Design the body that carries a wrist watch in a slowly turning cup and is pulled out by hand. 12,000 a year.

z runs inward from the cabinet's panel. The cup's face is at z = -2. Its bore is 62.8 mm there, with a 1.2 mm bevel, and narrows by 0.75 degrees a side. Slots 43 mm wide run above and below for the bracelet. Left and right, catch windows pierce the wall from z = 16 inward; they are 11.7 mm wide there and widen to 13 mm at the cup's back.

A round cushion, 57.6 mm across, seats at z = -6. Behind it a slider, 34 x 35.4 mm and 33 mm long with a 2 mm rib on each 35.4 mm side, moves 15 mm and reaches z = 44 at rest. A 15.5 mm spring pushes it; a 2.9 mm tapping screw stops it.

The watch weighs 350 g. Expect 50 N of pinch and 100 N pushing home. It should let go well above the watch's weight, but below 16.8 N, where the cabinet tips.

The body needs springy catches and tough grips in one piece, so it is moulded in PC-ABS.

Two arched ears stand about 23 mm proud of the cup. Their feet rest on its face and take the push home. The cheeks fit the bore with 0.4 mm of play all round, and ribs 42.4 mm across at the cup's face key the holder in the 43 mm slots.

A tongue 10 mm wide is slit free in each cheek. Its barb, 1.3 mm high, drops 0.9 mm into the catch window, and a 40 degree ramp bears on the window's front end, which draws the ears against the cup. I estimate release at 11 N, with a spread of 8 to 16 N, against 3.4 N of watch; samples must confirm it.

A 2 mm deck carries the cushion. Behind it, skirts and slotted end walls guide the slider, and a central post takes the stop screw inside the spring. From z = 12 the body narrows at 35 degrees, to find the cup and pass through a closed bracelet.

CAD program (CadQuery, mm):

```python
"""Holder."""

import cadquery as cq
from math import radians, sqrt, tan

WALL, DRAFT, CLOSE_DRAFT, PIN_DRAFT = 2, 1, 0.75, 0.6
PLAY = 0.2
BOSS_D = 6
BOSS_HOLE = 2.3
RIB_T = 1.2
CUP_R = 38
CUP_FACE = -2
CUP_BORE_R = 31.4
SLOT_W = 43
CHEEK_R, CHEEK_W, CHEEK_FRONT = 31.1, 48, -10
EAR_T, EAR_W, EAR_BAR, EAR_SHOULDER, EAR_TIP = 4, 34, 4, -14, -25
CUSHION_R = 28.8
DECK, CHEEK_END, LEAD_IN, KEY_RIB_Y = -6, 22, 0.9, 25.5
NOSE_Z, NOSE_ANGLE = 12, 35  # from here the holder narrows, to find the cup and to pass through a bracelet
SKIRT_W = 40
SKIRT_END = 20
GUIDE_END = 27
STROKE = 15
SLIDER = (34, 35.4, 33)
KEY_RIB_X, DECK_BACK = (SLOT_W - WALL) / 2 - PLAY, DECK + WALL
SPRING_D = 15.5
TONGUE_W = 10
TONGUE_ROOT = 3
SLIT = 1.5
CATCH_Z = 16
BARB, BARB_ANGLE, BARB_LAND, PRELOAD = 0.9, 40, 0.8, 0.1  # the ramp presses on the catch window's front end and keeps the ears on the cup
CATCH_R = CUP_BORE_R - (CATCH_Z - CUP_FACE) * tan(radians(CLOSE_DRAFT))


def lean(height, angle=DRAFT):
    return height * tan(radians(angle))


def turned(*points):
    """A solid of revolution about z from its (radius, z) corners."""
    return cq.Workplane("XZ").polyline(points).close().revolve(360, (0, 0, 0), (0, 1, 0))


def strip(section, length):
    """A prism along x from its (y, z) corners."""
    return cq.Workplane("YZ").polyline(section).close().extrude(length / 2, both=True)


def ear_ring():
    """The ring from which both ears are cut, drafted both ways from the cheeks' front edge."""
    outer, ahead = CHEEK_R + EAR_T, lean(CHEEK_FRONT - EAR_TIP, CLOSE_DRAFT)
    return turned((CHEEK_R, CHEEK_FRONT), (CHEEK_R + ahead, EAR_TIP), (outer - ahead, EAR_TIP), (outer, CHEEK_FRONT),
                  (outer - lean(CUP_FACE - CHEEK_FRONT), CUP_FACE), (CHEEK_R - lean(CUP_FACE - CHEEK_FRONT, CLOSE_DRAFT), CUP_FACE))


def ear_arch(inset):
    """The ears' outline from the side, or with an inset their window."""
    half, shoulder = EAR_W / 2 - inset, EAR_SHOULDER + inset / 2
    foot = half + lean(CUP_FACE - CHEEK_FRONT) * (1 if inset else -1)
    top = half - lean(CHEEK_FRONT - shoulder)
    return (
        cq.Workplane("YZ")
        .polyline([(top, shoulder), (half, CHEEK_FRONT), (foot, CUP_FACE), (-foot, CUP_FACE), (-half, CHEEK_FRONT), (-top, shoulder)])
        .threePointArc((0, EAR_TIP + inset + PLAY), (top, shoulder))
        .close()
        .extrude(CUP_R, both=True)
    )


length, bore = CHEEK_END - CHEEK_FRONT, CUSHION_R + PLAY / 2
end_r, end_bore = CHEEK_R - lean(length, CLOSE_DRAFT), bore + lean(CHEEK_END - DECK, CLOSE_DRAFT)

ears = ear_ring().intersect(ear_arch(0)).cut(ear_arch(EAR_BAR))

# deck, skirts and slotted end walls, in which the slider runs
pocket, spread = SLIDER[1] / 2 + PLAY, lean(SKIRT_END - DECK_BACK, CLOSE_DRAFT)
guides = (
    cq.Workplane("XY", origin=(0, 0, DECK_BACK))
    .rarray(SLIDER[0] + 2 * PLAY + WALL, pocket + WALL + 2 * PLAY, 2, 2)
    .rect(WALL, pocket)
    .extrude(GUIDE_END - DECK_BACK, taper=PIN_DRAFT)
)
box = (
    cq.Workplane("XY", origin=(0, 0, DECK))
    .rect(2 * CUP_R, SKIRT_W)
    .extrude(SKIRT_END - DECK, taper=CLOSE_DRAFT)
    .cut(strip([(-pocket, DECK_BACK), (pocket, DECK_BACK), (pocket + spread, SKIRT_END), (-pocket - spread, SKIRT_END)], 2 * CUP_R))
    .union(guides)
    .intersect(cq.Workplane("XY").cylinder(2 * length, CHEEK_R - WALL / 2))
)

foot, crest = end_r - LEAD_IN, CATCH_R + BARB
foot_z, crest_z = [CATCH_Z + (r - CATCH_R - PRELOAD) / tan(radians(BARB_ANGLE)) for r in (foot, crest)]
barbs = turned((foot, foot_z), (crest, crest_z), (crest, crest_z + BARB_LAND), (foot, CHEEK_END)).intersect(
    cq.Workplane("XY").box(2 * CUP_R, TONGUE_W + SLIT, 2 * length)
)

# cheeks
flat_x, flat_y = sqrt(CHEEK_R**2 - (CHEEK_W / 2) ** 2), CHEEK_W / 2
cheeks = (
    cq.Workplane("XY", origin=(0, 0, CHEEK_FRONT))
    .moveTo(-flat_x, -flat_y)
    .lineTo(flat_x, -flat_y)
    .threePointArc((CHEEK_R, 0), (flat_x, flat_y))
    .lineTo(-flat_x, flat_y)
    .threePointArc((-CHEEK_R, 0), (-flat_x, -flat_y))
    .close()
    .extrude(length, taper=CLOSE_DRAFT)
)

# ribs that key it in the cup's slots
key_ribs = (
    cq.Workplane("XY", origin=(0, 0, CHEEK_FRONT))
    .pushPoints([(-KEY_RIB_X, 0), (KEY_RIB_X, 0)])
    .rect(WALL, 2 * KEY_RIB_Y)
    .extrude(SKIRT_END - CHEEK_FRONT, taper=CLOSE_DRAFT)
)

# slits that free the tongues
slits = (
    cq.Workplane("XY", origin=(0, 0, TONGUE_ROOT))
    .rarray(2 * CHEEK_R, TONGUE_W + SLIT, 2, 2)
    .rect(4 * WALL, SLIT)
    .extrude(length, taper=-PIN_DRAFT)
)

# nose
nose_y = KEY_RIB_Y + lean(NOSE_Z - EAR_TIP, NOSE_ANGLE)
nose = strip([(-nose_y, EAR_TIP), (nose_y, EAR_TIP), (0, NOSE_Z + KEY_RIB_Y / tan(radians(NOSE_ANGLE)))], 2 * CUP_R)

# post for the stop screw, seat for the spring
post = STROKE + WALL
hole_lean = lean(post, PIN_DRAFT) / 2
screw_post = turned((BOSS_HOLE / 2 - hole_lean, DECK_BACK), (BOSS_D / 2, DECK_BACK),
                    (BOSS_D / 2 - lean(post, CLOSE_DRAFT), DECK_BACK + post), (BOSS_HOLE / 2 + hole_lean, DECK_BACK + post))
spring_seat = (
    cq.Workplane("XY", origin=(0, 0, DECK_BACK))
    .circle(SPRING_D / 2 + 2 * PLAY + RIB_T)
    .circle(SPRING_D / 2 + 2 * PLAY)
    .extrude(WALL)
)

holder = (
    cheeks.union(key_ribs)
    .cut(turned((0, CHEEK_FRONT), (bore + lean(DECK - CHEEK_FRONT), CHEEK_FRONT), (bore, DECK), (end_bore, CHEEK_END), (0, CHEEK_END)))
    .cut(turned((end_r - LEAD_IN, CHEEK_END), (end_r + LEAD_IN, CHEEK_END), (end_r + LEAD_IN, CHEEK_END - 5 * LEAD_IN)))
    .union(barbs)
    .cut(slits)
    .union(box)
    .intersect(nose)
    .union(ears)
    .union(screw_post)
    .union(spring_seat)
)

result = holder
```
